- Swivel pin of a mower's castor, joined for good to a fork. Two per mower, so 400 a year.
- Datum: top of the fork's crown, which is 6 mm thick with a 25.3 mm hole.
- Above it the pin carries a stack 232.2 high: a sleeve with two bronze bushes of 25.04 bore, and loose height rings that users move from above the sleeve to below it. At most 105.6 of rings lie below.
- A spring clip of 4 mm wire closes the stack and is pulled by hand.
- Below the crown, the tyre passes 15.8 away from its underside at 16 off the pin's axis, and 9 away at the crown's edge, 40 off the axis.
- Load: 2 kN upward, 62 off the pin's axis, and 0.4 kN sideways at the ground, 263 below the datum.
- Always outdoors, greased.

The pin mostly bends, and most at the highest setting, where the lower bush stands 369 mm above the ground. The offset load gives 2,000 x 0.062 = 124 N m and the side load 400 x 0.369 = 148 N m, together 193 N m. At 24.92 mm diameter that is 193,000 / 1,519 = 127 MPa, which S355 bears. The diameter leaves 0.12 mm for turning in the bushes.

Below the crown sits a head of 32 x 8 mm. It keeps the pin from pulling out when the mower is lifted, gives room for a weld all round, and stays clear of the tyre.

A 5 mm cross hole for the clip lies 234.5 mm above the crown, so the wire passes 0.3 mm over the stack. Above it, 27.5 mm remain, with a 2 mm chamfer to lead the rings on.

It is turned from bar and zinc plated with the fork.

The model, in FreeCAD:

```python
"""Stem. It stands upright, with z = 0 on the ground; the datum, the top of the fork's crown, is at z = 263."""

import FreeCAD as App
import Part
from FreeCAD import Vector

END_PLAY = 0.2
SLEEVE_L = 90
BUSH_FLANGE = 3.5
FORK_T = 6
FORK_TOP = 263
STEM_D = 25
STEM_TOP = 525
SPACER_T = 12.7
SPACERS = 10
CLIP_WIRE = 4
STEM_HEAD = (32, 8)  # under the crown, with a 5 fillet weld all round
SEAT_RING_T = 4
HEIGHT_SET = 1
SPACERS_BELOW = 2 * HEIGHT_SET
SLEEVE_Z = FORK_TOP + SPACERS_BELOW * SPACER_T + SEAT_RING_T + BUSH_FLANGE
SLEEVE_TOP = SLEEVE_Z + SLEEVE_L
STACK_Z = SLEEVE_TOP + BUSH_FLANGE + END_PLAY
STACK_TOP = STACK_Z + (SPACERS - SPACERS_BELOW) * SPACER_T
CLIP_Z = STACK_TOP + SEAT_RING_T + CLIP_WIRE / 2 + 0.3  # room for the spacers' scatter
X = Vector(1, 0, 0)


def broken(profile):
    """A turned profile with its chamfers: a third number is the chamfer at that corner."""
    points = []
    for before, p, after in zip(profile[-1:] + profile, profile, profile[1:] + profile[:1]):
        corner = Vector(p[0], 0, p[1])
        if len(p) > 2:
            for q in (before, after):
                points.append(corner + (Vector(q[0], 0, q[1]) - corner).normalize() * p[2])
        else:
            points.append(corner)
    return points


def turn(profile):
    """Revolves radii and heights about z."""
    points = broken(profile)
    face = Part.Face(Part.makePolygon(points + points[:1]))
    return face.revolve(Vector(0, 0, 0), Vector(0, 0, 1), 360)


STEM_SEAT = FORK_TOP - FORK_T
STEM = [(0, STEM_SEAT - STEM_HEAD[1]), (STEM_HEAD[0] / 2, STEM_SEAT - STEM_HEAD[1], 1), (STEM_HEAD[0] / 2, STEM_SEAT), (STEM_D / 2 - 0.04, STEM_SEAT), (STEM_D / 2 - 0.04, STEM_TOP, 2), (0, STEM_TOP)]

stem = turn(STEM)
stem = stem.cut(Part.makeCylinder((CLIP_WIRE + 1) / 2, 2 * STEM_D, Vector(-STEM_D, 0, CLIP_Z), X))

result = stem
Part.show(result)
```
